The cover of a gel tank, 4,000 a year, keeps hands from 600 V, carries cathodes and leads, and comes off by hand at 16 N. From the rim plane and tank centre, the rim spans x -115.5 to 95.5 and y ±54, widening to ±67.5 within x ±70, with tabs 36 x 3 mm and 12.5 tall at x -114 and 94; pins at x ±78 rise 32 mm into jacks whose 13.1 x 3 mm spigots seat 22.5 up, and cathode carriers, 21.5 deep, take 2.9 mm screws at (-87.5, ±28) on the plane and (62, ±28) 6 mm below. Set down on a bench, it must also force open a used cassette, mouth 133 x 21.7 mm, by about 3 mm under a push of up to 100 N.

Everything on this lid points up or down, so a straight-pull polycarbonate moulding can form it. The skirt is 22 mm deep: on the bench it keeps the 21.5 mm carriers off the surface. Eight ribs inside it centre the lid with 0.7 mm a side at the rim, before the pins meet.

Two towers receive the jacks, and a hollow rib between them is the grip. Slots with 0.6 mm of play let the tank's tabs through, where thumbs can press. The wedge stands on the long end, 20 mm high. It is 11.5 mm thick at its tip to enter the cassette and 25 mm at its root, which spreads the 21.7 mm mouth by 3.3 mm; the lid's top then stops the push. Wedge and rib are cored from below, to avoid thick sections that would sink.

The part in CadQuery (millimetres):

```python
"""Lid."""

from math import radians, tan
import cadquery as cq

WALL = 3
DRAFT = 1
SLOPE = tan(radians(DRAFT))
BASE = 2
RIM = 122
TUB = (BASE, -82.5, 82.5, 48), (RIM, -94, 94, 54)
POCKET = (62, -111, -74, 51), (RIM, -115.5, -73, 54)
END_WEBS = (17, -94.5, 94.5, 23.2), (RIM, -95.5, 95.5, 24.2)
TAB_W = 18
TAB_XS = POCKET[1][1] + WALL / 2, END_WEBS[1][2] - WALL / 2
SKIRT, WEDGE_TOP = -22, 23
LID = (SKIRT, -122, 101, 60), (WALL, -121, 100, 59)
LID_BAYS = (SKIRT, -78.5, 78.5, 72), (WALL, -77.5, 77.5, 71)
WEDGE = (WALL, -121, -96, 59), (WEDGE_TOP, -114, -102.5, 58.2)
NOTCH = (WALL, -125, -109, 26.5), (WEDGE_TOP, -125, -105, 28)
NOTCH_CORE = (0, -106.8, -97.8, 34), (18, -104, -102.8, 33)  # both ends open into the cores of the wedge's horns
LID_R, LID_EDGE = 1.5, 1
CUTOUT_W, CUTOUT_TOP, CUTOUT_R = (67.5, 66), -7, 3
GRIP_TOP, GRIP_FLAT, GRIP_END, GRIP_W, GRIP_WALL = 20.5, 49, 12.5, 5, 2.5
TOWER_X, TOWER_D, TOWER_TOP = 78, 19.6, 22.5
TOWER_BORE = 14
DOME_D, DOME_TOP = 6.5, 8.5
HANGER_H, HANGER_RIB = 6, (1.8, 16)
LABEL, LABEL_AT, LABEL_DEPTH = (28, 15), (67, -38), 0.3
TAB_PLAY = 0.6
RIB_X, RIB_Y, RIB_T, RIB_LEAN, RIB_PLAY, RIB_LEAD = 86, 21.5, 1.8, 0.25, 0.7, 3
PILOT, PILOT_DEPTH = 2.4, 7.5
UPPER_Y, CONTACT_X, HANGER_X = 28, -87.5, 62
UP = (0, 0, 1)
DOWN = (0, 0, -1)


def drafted(low, high, corner=0):
    """A box that leans from one row to the other, with radii on its corners."""
    box = cq.Workplane()
    for z, x0, x1, y in (low, high):
        box = box.copyWorkplane(cq.Workplane(origin=((x0 + x1) / 2, 0, z))).rect(x1 - x0, 2 * y)
    box = box.loft(ruled=True)
    if corner:
        box = box.edges().filter(lambda e: e.BoundingBox().zlen > 1).fillet(corner)
    return box


def inside(rows, floor=0, ceiling=0, wall=WALL):
    """The rows of the room in a drafted box."""
    (z0, *low), (z1, *high) = rows
    out = []
    for z in (z0 + floor, z1 - ceiling):
        x0, x1, y = (a + (b - a) * (z - z0) / (z1 - z0) for a, b in zip(low, high))
        out.append((z, x0 + wall, x1 - wall, y - wall))
    return out


def post(d, height, direction=UP):
    """A round boss or core pin that narrows from its root."""
    cone = cq.Solid.makeCone(d / 2, d / 2 - height * SLOPE, height, cq.Vector(0, 0, 0), cq.Vector(*direction))
    return cq.Workplane(obj=cone)


TOWERS = (TOWER_X, 0), (-TOWER_X, 0)
SIDES = UPPER_Y, -UPPER_Y


def grip_rib(wall=0):
    """The rib between the towers, or its core."""
    end, top = TOWER_X - TOWER_D / 2 + 2 - wall, GRIP_TOP - wall
    profile = (
        cq.Workplane("XZ", origin=(0, GRIP_W + 1, 0))
        .polyline([
            (-TOWER_X, 0), (TOWER_X, 0), (TOWER_X, GRIP_END - wall - 2),
            (GRIP_FLAT, top), (-GRIP_FLAT, top), (-TOWER_X, GRIP_END - wall - 2),
        ])
        .close()
        .extrude(2 * (GRIP_W + 1))
    )
    rib = drafted((0, -end, end, GRIP_W - wall), (top, -end + 0.4, end - 0.4, GRIP_W - wall - top * SLOPE))
    return rib.intersect(profile)


def lid_hull():
    hull = drafted(*LID).union(drafted(*LID_BAYS)).union(drafted(*WEDGE))
    hull = hull.edges("not <Z").fillet(LID_R)
    hull = hull.cut(drafted(*NOTCH)).union(grip_rib())
    for x, y in TOWERS:
        hull = hull.union(post(TOWER_D, TOWER_TOP - WALL).translate((x, y, WALL)))
    dome = post(DOME_D, DOME_TOP - WALL).edges(">Z").fillet(LID_EDGE)
    for y in SIDES:
        hull = hull.union(dome.translate((CONTACT_X, y, WALL)))
    # Recess for the warning label
    label = cq.Workplane(origin=(*LABEL_AT, WALL)).rect(*LABEL).extrude(-LABEL_DEPTH).edges("|Z").fillet(2)
    return hull.cut(label)


def skirt_ribs():
    """Eight ribs in the skirt, with lead-ins, which centre the lid on the rim before plugs and contacts meet."""
    _, x0, x1, y = LID[1]
    left, right, side = POCKET[1][1] - RIB_PLAY, END_WEBS[1][2] + RIB_PLAY, TUB[1][3] + RIB_PLAY
    knee = SKIRT + RIB_LEAD, left - RIB_LEAN, right + RIB_LEAN, side + RIB_LEAN
    along = drafted((SKIRT, x0, x1, RIB_T / 2 - RIB_LEAN), (0, x0, x1, RIB_T / 2))
    across = drafted((SKIRT, RIB_LEAN - RIB_T / 2, RIB_T / 2 - RIB_LEAN, y), (0, -RIB_T / 2, RIB_T / 2, y))
    return (
        along.translate((0, RIB_Y, 0))
        .union(along.translate((0, -RIB_Y, 0)))
        .union(across.translate((RIB_X, 0, 0)))
        .union(across.translate((-RIB_X, 0, 0)))
        .cut(drafted(inside(LID, wall=WALL - 0.1)[0], knee))
        .cut(drafted(knee, (0, left, right, side)))
    )


lid = lid_hull()
for rows in (LID, LID_BAYS):
    lid = lid.cut(drafted(*inside(rows, 0, WALL), 1))
lid = lid.union(skirt_ribs())

# Cores of wedge, grip rib and towers
(_, x0, x1, y), (z, *high) = inside(WEDGE, 0, WALL)
horn = (y - NOTCH[1][3] - WALL) / 2
horn_root = drafted((0, x0, x1 + 1, horn), (WALL, x0 + 0.1, x1, horn - 0.1))
horn_core = drafted((WALL, x0 + 0.1, x1, horn - 0.1), (z, high[0], high[1], horn - 0.7))
for horn_y in (y - horn, horn - y):
    lid = lid.cut(horn_root.translate((0, horn_y, 0))).cut(horn_core.translate((0, horn_y, 0)))
lid = lid.cut(drafted(*NOTCH_CORE)).cut(grip_rib(GRIP_WALL))
for x, y in TOWERS:
    lid = lid.cut(post(TOWER_BORE, TOWER_TOP).translate((x, y, 0)))

# Cut-outs in the long skirts, and slots for the thumb tabs
cutout = (
    cq.Workplane("XZ", origin=(0, LID_BAYS[0][3], 0))
    .polyline([(-CUTOUT_W[0], SKIRT), (CUTOUT_W[0], SKIRT), (CUTOUT_W[1], CUTOUT_TOP), (-CUTOUT_W[1], CUTOUT_TOP)])
    .close()
    .extrude(2 * LID_BAYS[0][3])
    .edges("|Y and >Z")
    .fillet(CUTOUT_R)
)
slots = (
    cq.Workplane()
    .pushPoints([(x, 0) for x in TAB_XS])
    .rect(WALL + 2 * TAB_PLAY, 2 * (TAB_W + TAB_PLAY))
    .extrude(WALL)
)
lid = lid.cut(cutout).cut(slots)

# Screw bosses for the upper carriers
hanger_rib = drafted(
    (1 - HANGER_H, -HANGER_RIB[0] / 2 + 0.1, HANGER_RIB[0] / 2 - 0.1, HANGER_RIB[1] / 2 - 1),
    (0, -HANGER_RIB[0] / 2, HANGER_RIB[0] / 2, HANGER_RIB[1] / 2),
)
for y in SIDES:
    lid = lid.union(post(DOME_D, HANGER_H, DOWN).translate((HANGER_X, y, 0)))
    lid = lid.union(hanger_rib.translate((HANGER_X, y, 0)))
hanger_pilots = (
    cq.Workplane(origin=(0, 0, -HANGER_H))
    .pushPoints([(HANGER_X, y) for y in SIDES])
    .circle(PILOT / 2)
    .extrude(PILOT_DEPTH)
)
contact_pilots = (
    cq.Workplane()
    .pushPoints([(CONTACT_X, y) for y in SIDES])
    .circle(PILOT / 2)
    .extrude(PILOT_DEPTH - 1)
)
lid = lid.cut(hanger_pilots).cut(contact_pilots)

result = lid
```
